At each side of a prosthetic knee, this piece holds the end of a fixed 22 mm axle in a 25 mm bore through the frame's cheek. Depths count from the cheek's machined outer face. The axle ends 2 mm outside it, where a screwed cap with a rim 26.6 mm across and 2 mm thick tightens on the axle. A thrust washer for the turning knee head needs backing 12.7 mm inside. A 10 mm stop pin, 24.5 mm ahead of the axle, stands 1.5 mm out of the cheek and must be kept in. The piece must not turn. On one side a battery lead leaves the axle 10.7 mm inside, through a window 7 by 3.8 mm, 45° below the line to the pin. Each side carries up to 5.6 kN. The leg is worn in rain, and 3,000 pieces are needed a year.

Three jobs meet here: fill the gap between axle and cheek, back the washer, and cover the stop pin. One piece milled from 7075 does all of them.

A spigot of 24.97 mm with a 22.02 mm bore reaches 12.7 mm in, so its end face is the washer's backing. Outside lies a 3.5 mm teardrop plate, 15 mm in radius round the axle and 6.5 round the pin. A blind pocket, 10.3 mm wide and 1.8 deep, takes the pin's end, so the pin cannot leave and the flange cannot turn.

The cap sits in a recess whose floor is 1.95 mm above the cheek. The axle ends at 2 mm, so the cap tightens on the axle with 0.05 mm to spare, and cannot draw the cheeks together. A 7 by 3.8 mm slot in the spigot's end lets the lead out. Both sides use the same piece; on one, the slot stays empty.

The part in OpenSCAD (millimetres):

```openscad
// Axle flange.

$fn = 96;
eps = 0.01;

LEAD_IN = 0.3;
HUB_HALF = 21;
WASHER_T = 1.5;
END_PLAY = 0.1;
// the cheeks' machined faces, and the caps' seat beyond them
PAD_Y = 35.3;
CAP_SEAT = 2;
LEAD_WINDOW = [7, 3.8];
LEAD_ANGLE = 45;
FLANGE_R = 15;
FLANGE_T = 3.5;
TAB_R = 6.5;
TAB_TAPER = 8;
TAB_BLEND = 10;
FLANGE_EDGE = 0.6;
SPIGOT_D = 25;
SPIGOT_PLAY = 0.015;
SPIGOT_L = PAD_Y - HUB_HALF - WASHER_T - END_PLAY;
FLANGE_BORE = 22.02;
CAP_R = 13.3;
CAP_FLOOR = CAP_SEAT - 0.05;
STOP_X = -24.5;
STOP_PIN_D = 10;
STOP_SEAT_DEPTH = 1.8;

// A disc of the flange's thickness, chamfered around its top.
module disc(r) {
    rotate_extrude()
        polygon([[0, 0], [r, 0], [r, FLANGE_T - FLANGE_EDGE],
                 [r - FLANGE_EDGE, FLANGE_T], [0, FLANGE_T]]);
}

// The concave blend between the round flange and one side of its tab.
module blend(root_r) {
    across = root_r + TAB_BLEND;
    along = sqrt(pow(FLANGE_R + TAB_BLEND, 2) - pow(across, 2));
    foot = [-along * cos(TAB_TAPER), -along * sin(TAB_TAPER)];
    centre = foot + across * [-sin(TAB_TAPER), cos(TAB_TAPER)];

    difference() {
        linear_extrude(FLANGE_T)
            polygon([[0, 0], centre, foot]);
        translate(centre)
            rotate_extrude()
                polygon([[0, -eps], [TAB_BLEND, -eps],
                         [TAB_BLEND, FLANGE_T - FLANGE_EDGE],
                         [TAB_BLEND + FLANGE_EDGE + eps, FLANGE_T + eps],
                         [0, FLANGE_T + eps]]);
    }
}

// Plate of an axle flange; its tab tapers forward over the stop pin.
module teardrop() {
    root_r = TAB_R - STOP_X * sin(TAB_TAPER);

    disc(FLANGE_R);
    hull() {
        disc(root_r);
        translate([STOP_X, 0, 0])
            disc(TAB_R);
    }
    for (side = [0, 1])
        mirror([0, side, 0])
            blend(root_r);
}

module spigot() {
    r = SPIGOT_D / 2 - SPIGOT_PLAY;
    rotate_extrude()
        polygon([[0, -SPIGOT_L], [r - LEAD_IN, -SPIGOT_L],
                 [r, -SPIGOT_L + LEAD_IN], [r, eps], [0, eps]]);
}

difference() {
    union() {
        teardrop();
        spigot();
    }

    // bore and cap seat
    translate([0, 0, -SPIGOT_L - 1])
        cylinder(h = SPIGOT_L + FLANGE_T + 2, d = FLANGE_BORE);
    translate([0, 0, CAP_FLOOR])
        cylinder(h = FLANGE_T - CAP_FLOOR + eps, r = CAP_R + 0.15);

    // stop pin seat
    translate([STOP_X, 0, -eps])
        cylinder(h = STOP_SEAT_DEPTH + eps, r = STOP_PIN_D / 2 + 0.15);

    // lead window
    rotate([0, 0, 180 - LEAD_ANGLE])
        translate([SPIGOT_D / 2 - 6, -LEAD_WINDOW[0] / 2, -SPIGOT_L - eps])
            cube([12, LEAD_WINDOW[0], LEAD_WINDOW[1] + eps]);
}
```
